When the speed lever of our record player stands at 33, a slide must stop the arm's set-down for a 30 cm record. At 45 it must get out of the way. One per player, 50,000 a year.

Take the speed crank's 4 mm pin, at 33, as the origin, with x toward the guide.
- A fixed 5 mm stud stands at x = 127, y = 0. It leaves 2.7 mm of height between shoulder and clip.
- A 5 mm round lug arrives from the −y side and must be stopped with its centre at x = 169, y = −7.5. It pushes with up to 5 N, nearly square to x.
- At 45 the pin moves 9.3 mm back along x and 0.3 mm sideways. The lug must then run on another 6 mm, past the slide.

1 mm of error here moves the stylus 10 mm, so stiffness counts.

Since bending is magnified tenfold at the stylus, I choose steel sheet, DC01, over nylon with 30% glass. It is a flat stamping 2 mm thick, which leaves 0.7 mm of play on the stud, and it is tumbled free of burrs and zinc plated. Its narrowest wall, 1.95 mm round the eye, is about the sheet's thickness, which a die can still punch.

The eye is 8 mm across with a 4.1 mm hole. From there the bar widens to 10 mm before the guide and keeps that width to its end at 171 mm. Its side face lies 5 mm off the axis, so it meets the 5 mm lug exactly at y = −7.5. At 45 the end draws back to about 161.5 mm, and the lug, whose near edge is then at about 165 mm, passes in front of it.

The guide slot is 5.1 mm wide and allows 10 mm of travel. The bar is weakest there: 5 N × 42 mm bends the two remaining strips at about 7 MPa, which is little for steel. It is stiffness that rules out the nylon: at about 6000 MPa in room air, 5 N would bend a nylon bar of this outline, 2.4 mm thick, by 0.7 mm at the lug, which is 7 mm at the stylus. The landing screw couldn't set this out, because it moves the landing at 45 just as far. The steel bar bends by about 0.02 mm, or 0.2 mm at the stylus.

The model, in CadQuery:

```python
"""Size slide. At 33 rpm its end stops the set-down for a 30 cm record."""

from math import acos, atan2, cos, degrees, dist, radians, sin
import cadquery as cq


def polar(radius, angle, at=(0, 0)):
    return at[0] + radius * cos(radians(angle)), at[1] + radius * sin(radians(angle))


def bearing_of(start, end):
    return degrees(atan2(end[1] - start[1], end[0] - start[0]))


def placed(x=0, y=0, z=0, turn=0):
    return cq.Location(cq.Vector(x, y, z), cq.Vector(0, 0, 1), turn)


CENTRE = (-42.5, 164.5)
PIVOT = (115, 262)
SPEED = (118, 70.5)
THROW = 30
PLATTER_Z = 16.2
MAT_T = 3.7
RECORD_T = 1.8
CROSS_Z = (-5.1, -2.7)
STUD_D = 5
CRANK_R = 18
CRANK_PIN = 4
BAR_TRAVEL = CRANK_R * sin(radians(THROW))
MODULE = 1
PINION_N = 26
GEAR_N = 94
SLIDE_WAY = 26
GEAR_AT = MODULE * (PINION_N + GEAR_N) / 2 + 0.15
GEAR = polar(GEAR_AT, SLIDE_WAY, CENTRE)
SIZE_WAY = 180
SET_STUD = (143, 9)
SET_LUG = (65, 22)
SET_SCREW = (1.3, -6.9)
SET_TURN = 2.7
LEAD_INS = 148.5, 85.7  # the stylus lands here on 30 and 17 cm records of IEC 60098
ARM_Z, ARM_WAY, OFFSET, SWING = 37.2, -18, -28, (-22.5, 18)
HEAD_AT = 164
HEAD_TOP = 6.5
HEAD_SIDE = 4
CARTRIDGE_Y = -32.5
CARTRIDGE_TWIST = -2.5
STYLUS = (0, -9.5, PLATTER_Z + MAT_T + RECORD_T - ARM_Z - HEAD_TOP)
FINGER_R = 18
FINGER_WAY = SLIDE_WAY - 90
SLIDES = placed(*GEAR, turn=SLIDE_WAY)
ARM = placed(*PIVOT, ARM_Z, turn=ARM_WAY)
HEAD = ARM * placed(0, -HEAD_AT, HEAD_TOP, turn=OFFSET) * placed(x=HEAD_SIDE)
CARTRIDGE = HEAD * placed(y=CARTRIDGE_Y, turn=CARTRIDGE_TWIST)


def plan(frame, *at):
    return (frame * placed(*at)).toTuple()[0][:2]


def on_slides(place):
    return plan(placed(turn=-SLIDE_WAY), place[0] - GEAR[0], place[1] - GEAR[1])


def about(centre, angle):
    return placed(*centre, turn=angle) * placed(-centre[0], -centre[1])


def swing_at(radius):
    """The arm's swing that brings the stylus to this groove radius."""
    stylus = plan(CARTRIDGE, *STYLUS)
    arm, mount = dist(PIVOT, stylus), dist(PIVOT, CENTRE)
    return degrees(acos((arm**2 + mount**2 - radius**2) / (2 * arm * mount))) + bearing_of(PIVOT, CENTRE) - bearing_of(PIVOT, stylus)


def finger_u(swing):
    return on_slides(polar(FINGER_R, FINGER_WAY + swing, PIVOT))[0]


SIZE_EYE = polar(CRANK_R, SIZE_WAY, SPEED)
THROWN, SET_TIP = about(SET_STUD, SET_TURN), finger_u(SWING[1]) + CRANK_PIN / 2 + 0.1
SET_TRAVELS = [plan(THROWN, SET_TIP, SET_SCREW[0])[0] - finger_u(swing_at(radius)) - CRANK_PIN / 2 for radius in LEAD_INS]
SIZE_STOP, SIZE_W = plan(SLIDES * placed(x=-SET_TRAVELS[0]) * THROWN, *SET_LUG), 10
SIZE_L = dist(SIZE_EYE, SIZE_STOP) + 2
SIZE_GUIDE_X = SIZE_L - 44

half = SIZE_W / 2
thickness = 2  # steel sheet, for stiffness; it lies at the foot of the room in CROSS_Z
corners = [(0, -2), (45, -2), (SIZE_GUIDE_X - 8, -half), (SIZE_L, -half), (SIZE_L, half), (SIZE_GUIDE_X - 8, half), (0, 3)]
outline = cq.Sketch().polygon([*corners, corners[0]]).vertices().fillet(0.8)
base = cq.Workplane("XY", origin=(0, 0, CROSS_Z[0]))

piece = base.placeSketch(outline).extrude(thickness)
piece = piece.union(base.circle(8 / 2).extrude(thickness))
piece = piece.cut(base.circle((CRANK_PIN + 0.1) / 2).extrude(thickness))
piece = piece.cut(
    base.center(SIZE_GUIDE_X + BAR_TRAVEL / 2, 0)
    .slot2D(BAR_TRAVEL + 1 + STUD_D + 0.1, STUD_D + 0.1)
    .extrude(thickness)
)

result = piece
```
